This part keeps a stove's ash pan pushed home with about 15 N and lets go when the pan is pulled by hand. Take the inner face of the housing's rear wall and the top of the pan's rim as datums. With the pan home, its rear wall, 1.5 mm thick, stands 28.5 to 30 mm in front of the housing wall. That wall has two 4.5 mm holes for M4 screws, 12 mm either side of the centre line and 19.5 mm up. The stove's base is 37 mm up. The pan arrives from the front and leaves the same way, a few times a week, in warm, dusty air. One goes in each of 2,000 stoves a year.

A leaf that snaps over the pan's rear wall does the job with no moving joint. I use 0.5 mm stainless 301 spring steel, 45 mm wide, laser cut and folded with 2 mm radii.

The foot is screwed to the housing wall through two 4.5 mm holes. An arm runs forward above the rim, then turns down at 45 degrees to a nose that dips about 2 mm below the rim, inside the pan. That slope bears on the wall's inner edge, so the leaf's downward force also pushes the pan back. In front of the nose a lead reaches 22 mm further forward and rises at 25 degrees, for the incoming wall to lift.

The shape is drawn as fitted. Free, the leaf hangs 6 degrees lower, which gives the 15 N. At 30 mm from the foot that bends it to 15 × 30 / (45 × 0.5² / 6) = 240 MPa, and to less than twice that as the wall passes under the nose, which spring steel takes easily.

The model, in FreeCAD:

```python
"""Pan catch.

The origin is on the floor under the middle of the stove; y runs to the rear and z up.
The housing wall's inner face is at y = 74.5 and the top of the pan's rim at z = 168.
"""

from math import radians, tan
import FreeCAD as App
import Part
from FreeCAD import Vector

SIDES = (-1, 1)
CLEAR = {4: 4.5, 5: 5.5, 6: 6.6, 8: 9}
SHEET = 1.5
BOX_Y1 = 76
MOUTH_Z = 169
RAIL_PLAY = 1
PAN_Z1 = MOUTH_Z - RAIL_PLAY
PAN_Y1 = 46
CATCH_W, CATCH_T, CATCH_R, CATCH_Z, CATCH_DIP, CATCH_LEAD = 45, 0.5, 2, (173.5, 195.5), 8, (22, 25)  # lead: level reach, angle
CATCH_SCREWS = [(i * 12, 187.5) for i in SIDES]


def strip(points, t, r):
    """The section of a folded sheet, from its middle line."""
    points = [Vector(0, y, z) for y, z in points]
    legs = [(q - p).normalize() for p, q in zip(points, points[1:])]
    # length that each bend takes from the legs beside it
    bends = [(r + t / 2) * tan(a.getAngle(b) / 2) for a, b in zip(legs, legs[1:])]
    setbacks = [0, *bends, 0]

    left, right = [], []
    for i, leg in enumerate(legs):
        start = points[i] + leg * setbacks[i]
        end = points[i + 1] - leg * setbacks[i + 1]
        across = Vector(0, -leg.z, leg.y) * (t / 2)
        left += [start + across, end + across]
        right += [start - across, end - across]

    edges = []
    last = right[0]
    back = [leg * -1 for leg in legs[::-1]]
    for side, ways in ((left, legs), (right[::-1], back)):
        edges.append(Part.LineSegment(last, side[0]).toShape())
        edges.append(Part.LineSegment(side[0], side[1]).toShape())
        last = side[1]
        for start, end, a, b in zip(side[2::2], side[3::2], ways, ways[1:]):
            rise = (start - last).Length / 2 * tan(a.getAngle(b) / 4)
            middle = (last + start) * 0.5 + (a - b).normalize() * rise
            edges.append(Part.Arc(last, middle, start).toShape())
            edges.append(Part.LineSegment(start, end).toShape())
            last = end
    return Part.Face(Part.Wire(edges))


def catch_line():
    """Foot, arm and nose of the leaf; the nose's back bears on the pan's rim and holds it home."""
    foot, arm = BOX_Y1 - SHEET - CATCH_T / 2, CATCH_Z[0]
    knee = PAN_Y1 - SHEET + arm - PAN_Z1
    y, z, (lead, angle) = knee - CATCH_DIP, arm - CATCH_DIP, CATCH_LEAD
    return [(foot, CATCH_Z[1]), (foot, arm), (knee, arm), (y, z), (y - lead, z + lead * tan(radians(angle)))]


screw_holes = [
    Part.makeCylinder(CLEAR[4] / 2, CATCH_T + 2, Vector(x, BOX_Y1 - SHEET + 1, z), Vector(0, -1, 0))
    for x, z in CATCH_SCREWS
]
section = strip(catch_line(), CATCH_T, CATCH_R)
section.translate(Vector(-CATCH_W / 2, 0, 0))
catch = section.extrude(Vector(CATCH_W, 0, 0)).cut(screw_holes)

result = catch
Part.show(result)
```
